- Holds a 152 mm whip antenna, which weighs 22 g, clear of a satellite's front face and parallel to it.
- Datum: a point on the face; x right, y up, z off the face.
- The whip's axis runs 45 mm above the face, over the datum, and points 58° below the x direction.
- The whip has a 12 mm shoulder and an M6 stud. From shoulder to coaxial jack it measures 26.5 mm, and its nut is 3 mm high.
- The face is a 6 mm web with two 4.5 mm holes, at (-11, 17) and (11, -17). Screws can only come from behind, and reach 6 mm out of the face.
- Launch vibration of 0.04 g²/Hz; -40 to 70 °C in orbit.
- 30 a year.

The stud's length sets the post: 26.5 mm less the nut and a little thread leaves 22 mm to clamp. So the post is 22 mm square and turned by 58°, which gives the whip's shoulder and the nut flat faces square to the axis. A 6.5 mm hole crosses it at 45 mm height, with 8 mm of metal above its centre.

The foot is 36 x 50 mm. Both screw holes lie outside the turned post, and they're threaded M4 because the screws come from behind. At 6 mm thick the foot takes all the thread that they offer.

The post is far stronger than 22 g of whip asks, but hollowing it would only add work at 30 a year. It's milled from one block of 6061, with the whip's hole drilled in a jig to keep the angle, then anodised.

The part in build123d (millimetres):

```python
"""Whip mount."""

from build123d import *

CLEAR = {2: 2.2, 3: 3.4, 4: 4.5, 5: 5.5, 6: 6.5}
WEB_T = 6
WHIP_H = 45
WHIP_ANGLE = -58
WHIP_POST = 22
BACK_FIXED = {  # screwed on from inside: place, and the screws about it
    "Navigation antenna": ((-178, 229), [(-16, 0), (16, 0)]),
    "Telemetry antenna": ((30, 232), [(-14, 0), (14, 0)]),
    "Magnetometer": ((5, 179), [(0, -13), (0, 13)]),
    "Gyro": ((152, -103), [(0, -16), (0, 16)]),
    "Safety plug": ((184, -190), [(0, -13), (0, 13)]),
    "Whip mount": ((185, -48), [(-11, 17), (11, -17)]),
}
HIGH = (Align.CENTER, Align.CENTER, Align.MAX)
X = Vector(1, 0, 0)
Z = Vector(0, 0, 1)


def drill(spots, out, d, depth):
    """Holes from points on a face that looks toward out."""
    with Locations(*[Plane(Vector(spot), z_dir=out).location for spot in spots]):
        Cylinder(d / 2, depth, align=HIGH, mode=Mode.SUBTRACT)


def level(spots, z):
    return [(x, y, z) for x, y in spots]


screws, along = BACK_FIXED["Whip mount"][1], X.rotate(Axis.Z, WHIP_ANGLE)
with BuildPart() as mount:
    with BuildSketch():
        RectangleRounded(36, 50, 3)
    extrude(amount=WEB_T)
    with BuildSketch():
        RectangleRounded(WHIP_POST, WHIP_POST, 3, rotation=WHIP_ANGLE)
    extrude(amount=WHIP_H + 8)
    drill(level(screws, WEB_T), Z, 4, WEB_T)
    drill([along * WHIP_POST / 2 + Z * WHIP_H], along, CLEAR[6], WHIP_POST)

result = mount.part
```
